Servomotor shaft, 6,000 a year: 73 N m peak, 3,000 rpm, and 2,000 N sideways at -30.5. Datum is the flange face, rearward positive, in mm.

- -51 to -10: reducer hub DIN 5480 N30 x 0.75 x 38, stopped by the shaft's end and held there by an M10 screw.
- 2: oil seal lip, 30 diameter.
- 11 to 34: bearing, bore 40.
- 37.5 to 139.5: rotor core between two end plates, bore 45, pressed on from behind.
- 141 to 168: brake hub, bore 36 H7, 43 N m, key 10 x 8 x 22 centred at 154.5, circlip behind.
- 194 to 210: bearing, bore 30, circlip behind.
- 221 to 243: resolver, bore 17, on a 10 mm wide tolerance ring, circlip behind.
- From 258: a fitter's 13 mm socket turns the shaft against the brake. Nothing may pass 274.

A pinion load of 2,000 N and a hobbed spline ask for a strong, hardenable steel: 42CrMo4, turned, then hardened at spline and seal track, and ground.

A 49 mm collar separates front bearing and rotor. Behind it the diameters only fall, 45, 36, 30, 22 and 17, so core, hub, bearing and resolver all go on from the rear.

The highest stress from the pinion is in the 29.5 mm undercut ahead of the front bearing: 2,000 × 40.5 = 81 N m gives 32 MPa in bending, about 41 MPa with torsion.

The spline needs a 27.8 mm neck behind it where the hob runs out. The neck's cone then leads the seal's lip onto its track.

The hub's seat is 36.05 mm over 17 mm and 35.9 mm behind that, so the hub slides until the key has lined it up. Bearing seats are 0.002 to 0.012 mm over size. The last 14 mm form a hexagon 13 mm across flats, ending at 272.

CAD program (CadQuery, mm):

```python
"""Shaft."""

import math
import cadquery as cq

FRONT_L = 36
JACKET_L = 105
JACKET_AT = FRONT_L
LEAD_IN = 0.5
SHEET = 0.5
SHEETS = 192
STACK_L = SHEET * SHEETS
STACK_AT = JACKET_AT + (JACKET_L - STACK_L) / 2
CORE_BORE = 45
PLATE_T = 3
FRONT_BEARING = (40, 90, 23)
REAR_BEARING = (30, 62, 16)
FRONT_BEARING_AT = 11
REAR_BEARING_AT = 194
LIP_SEAL = (30, 47, 7)
TIP_AT = -51
SPLINE_END_AT = -10
SPLINE_MODULE = 0.75
SPLINE_TEETH = 38
SPLINE_D = 29.85
SPLINE_SHIFT = 0.45
SPLINE_ANGLE = 30
SPLINE_PLAY = 0.03
SPLINE_ROOT = 28.05  # 0.1 deeper than the standard's
RUN_OUT_D = 27.8  # a neck for the hob, whose cone leads the seal's lip onto its track
RUN_OUT = (-12, SPLINE_END_AT, -7, -2.5)  # the neck's four corners along the shaft; the lip runs 4.5 behind the last
TRACK_END_AT = FRONT_BEARING_AT - 1
TIP_THREAD = (10, 22)  # M10 in a 60 degree centre hole
TIP_CENTRE = 13
END_CENTRE = 5
TIP_EDGE = 1
COLLAR_D = 49
COLLAR_AT = FRONT_BEARING_AT + FRONT_BEARING[2]
HUB_SEAT_D = 36
HUB_GRIP_L = 17  # behind it the hub slides, until the key has clocked it
HUB_LEAD_D = HUB_SEAT_D - 0.1
STUB_D = 22
STUB_AT = 215
HEX_AF = 13  # for a socket that turns the axis against the brake
HEX_AT = 258
END_AT = 272
PRESS = 0.012  # bearing seats k5
HUB_PRESS = 0.05  # s6 in the hub's H7 bore: it carries the brake's torque and keeps the hub on its shoulder
CORE_PRESS = 0.03  # the seat has a straight knurl, 45.2 over its crests, which carries the torque; drawn smooth
RESOLVER_PLAY = 0.03
TOLERANCE_RING = (15.5, 10)  # groove diameter and width
UNDERCUT = (1.6, 0.25)  # at each ground shoulder
HUB_KEY = (10, 8, 22, 5)
HUB_AT = 141
HUB_L = 27
HUB_KEY_AT = HUB_AT + HUB_L / 2
RETAINER_AT = REAR_BEARING_AT + REAR_BEARING[2]
RESOLVER_AT = 221
RESOLVER_L = 22
RESOLVER_BORE = 17
TOLERANCE_RING_AT = RESOLVER_AT + (RESOLVER_L - TOLERANCE_RING[1]) / 2
PITCH = {3: 0.5, 4: 0.7, 5: 0.8, 6: 1, 8: 1.25, 10: 1.5}
TAP_DRILL = {3: 2.5, 4: 3.3, 5: 4.2, 6: 5, 8: 6.8, 10: 8.5}
DRILL_POINT = 140
CIRCLIP = {17: (1, 16.2, 1.1, 2.3), 30: (1.5, 28.6, 1.6, 3.5), 36: (1.75, 34, 1.85, 4)}
CIRCLIP_AT = {HUB_SEAT_D: HUB_AT + HUB_L, REAR_BEARING[0]: RETAINER_AT, RESOLVER_BORE: RESOLVER_AT + RESOLVER_L}


def tan(degrees):
    return math.tan(math.radians(degrees))


def turned(point, degrees):
    c, s = math.cos(math.radians(degrees)), math.sin(math.radians(degrees))
    return (point[0] * c - point[1] * s, point[0] * s + point[1] * c)


def half_section(*points):
    """A section to revolve about z: corners (diameter, z)."""
    return cq.Workplane("XZ").polyline([(d / 2, z) for d, z in points]).close()


def ring(bore, outside, start, end):
    return half_section((bore, start), (outside, start), (outside, end), (bore, end)).revolve(360, (0, 0), (0, 1))


def blind_depth(d, thread, spare=3):
    """A tapped hole is drilled some pitches deeper than its thread."""
    return thread + spare * PITCH[d]


def tapped_hole(d, thread, spare=3):
    """A blind tapped hole from z = 0 downward."""
    drill, depth = TAP_DRILL[d], blind_depth(d, thread, spare)
    return half_section((0, 0), (d, 0), (d, -thread), (drill, -thread), (drill, -depth),
                        (0, -depth - drill / 2 / tan(DRILL_POINT / 2))).revolve(360, (0, 0), (0, 1))


def on_top(x, z, height):
    """A plane parallel to the shaft's axis, at a height above it, with its z pointing away from the axis."""
    return cq.Plane(origin=(x, height, z), xDir=(1, 0, 0), normal=(0, 1, 0))


def shaft_steps():
    """The shaft from its tip to its rear end: diameter, and where that diameter ends."""
    return [(SPLINE_D, SPLINE_END_AT), (LIP_SEAL[0], TRACK_END_AT), (FRONT_BEARING[0] + PRESS, COLLAR_AT), (COLLAR_D, STACK_AT - PLATE_T),
            (CORE_BORE + CORE_PRESS, HUB_AT), (HUB_SEAT_D + HUB_PRESS, HUB_AT + HUB_GRIP_L), (HUB_LEAD_D, REAR_BEARING_AT),
            (REAR_BEARING[0] + PRESS, STUB_AT), (STUB_D, RESOLVER_AT), (RESOLVER_BORE - RESOLVER_PLAY, END_AT)]


def shaft_contour():
    """Diameter and z of each corner; every step has a lead-in."""
    points, start, before = [], TIP_AT, 0
    steps = shaft_steps()
    for (d, end), (after, _) in zip(steps, [*steps[1:], (0, 0)]):
        rise, fall = min(d - before, 2 * LEAD_IN), min(d - after, 2 * LEAD_IN)
        rise = 2 * TIP_EDGE if not before else rise
        points += [(d - rise, start), (d, start + rise / 2)] if rise > 0 else [(d, start)]
        points += [(d, end - fall / 2), (d - fall, end)] if fall > 0 else [(d, end)]
        start, before = end, d
    return [p for p, q in zip(points, [*points[1:], None]) if q is None or math.dist(p, q) > 1e-6]


def run_out(over=1):
    """The neck behind the spline; its cones go on to so much over the seal track's diameter."""
    start, floor_start, floor_end, end = RUN_OUT
    reach = (LIP_SEAL[0] + over - RUN_OUT_D) / (LIP_SEAL[0] - RUN_OUT_D)
    return [(LIP_SEAL[0] + over, floor_start + reach * (start - floor_start)), (RUN_OUT_D, floor_start), (RUN_OUT_D, floor_end),
            (LIP_SEAL[0] + over, floor_end + reach * (end - floor_end))]


def undercuts():
    """Diameter and front edge of the undercut at each shoulder of a seat."""
    return [(LIP_SEAL[0], TRACK_END_AT - UNDERCUT[0]), (FRONT_BEARING[0], COLLAR_AT - UNDERCUT[0]), (CORE_BORE, STACK_AT - PLATE_T),
            (HUB_SEAT_D, HUB_AT), (REAR_BEARING[0], REAR_BEARING_AT), (RESOLVER_BORE, RESOLVER_AT)]


def spline_gap():
    """One gap between two involute teeth, about +x."""
    pitch_r = SPLINE_MODULE * SPLINE_TEETH / 2
    base_r = pitch_r * math.cos(math.radians(SPLINE_ANGLE))
    width = SPLINE_MODULE * (math.pi / 2 - 2 * SPLINE_SHIFT * tan(SPLINE_ANGLE)) + SPLINE_PLAY

    def involute(r):
        return math.sqrt((r / base_r) ** 2 - 1) - math.acos(base_r / r)

    radii = (SPLINE_ROOT / 2, (SPLINE_ROOT + SPLINE_D) / 4, SPLINE_D / 2 + 0.2)
    flank = [turned((r, 0), math.degrees(width / 2 / pitch_r + involute(r) - involute(pitch_r))) for r in radii]
    other = [(x, -y) for x, y in flank]
    return (
        cq.Workplane("XY", origin=(0, 0, TIP_AT))
        .moveTo(*flank[0])
        .threePointArc(flank[1], flank[2])
        .lineTo(*other[2])
        .threePointArc(other[1], other[0])
        .close()
        .extrude(SPLINE_END_AT - TIP_AT)
    )


shaft = half_section((0, TIP_AT), *shaft_contour(), (0, END_AT)).revolve(360, (0, 0), (0, 1))
for d, at in CIRCLIP_AT.items():
    _, root, width, _ = CIRCLIP[d]
    shaft = shaft.cut(ring(root, d + 1, at, at + width))
for d, at in undercuts():
    shaft = shaft.cut(ring(d - 2 * UNDERCUT[1], d + 0.5, at, at + UNDERCUT[0]))
root, width = TOLERANCE_RING
shaft = shaft.cut(ring(root, STUB_D, TOLERANCE_RING_AT, TOLERANCE_RING_AT + width))

# Centre holes
shaft = shaft.cut(tapped_hole(*TIP_THREAD).rotate((0, 0, 0), (1, 0, 0), 180).translate((0, 0, TIP_AT)))
for mouth, z, way in ((TIP_CENTRE, TIP_AT, 1), (END_CENTRE, END_AT, -1)):
    centre = half_section((0, z), (mouth, z), (0, z + way * mouth / 2 / tan(30)))
    shaft = shaft.cut(centre.revolve(360, (0, 0), (0, 1)))

# Spline
shaft = shaft.cut(half_section(*run_out()).revolve(360, (0, 0), (0, 1)))
gap = spline_gap().val()
gaps = cq.Workplane("XY").polarArray(0, 0, 360, SPLINE_TEETH).eachpoint(lambda loc: gap.moved(loc))
shaft = shaft.cut(gaps)

# Keyway of the brake's hub
width, height, length, depth = HUB_KEY
keyway = cq.Workplane(on_top(0, HUB_KEY_AT, HUB_SEAT_D / 2 - depth)).slot2D(length, width, 90).extrude(height)
shaft = shaft.cut(keyway)

# Release hexagon
hexagon = (
    cq.Workplane("XY", origin=(0, 0, HEX_AT))
    .circle(STUB_D / 2)
    .polygon(6, HEX_AF / math.cos(math.radians(30)))
    .extrude(END_AT - HEX_AT)
)
shaft = shaft.cut(hexagon)

result = shaft
```
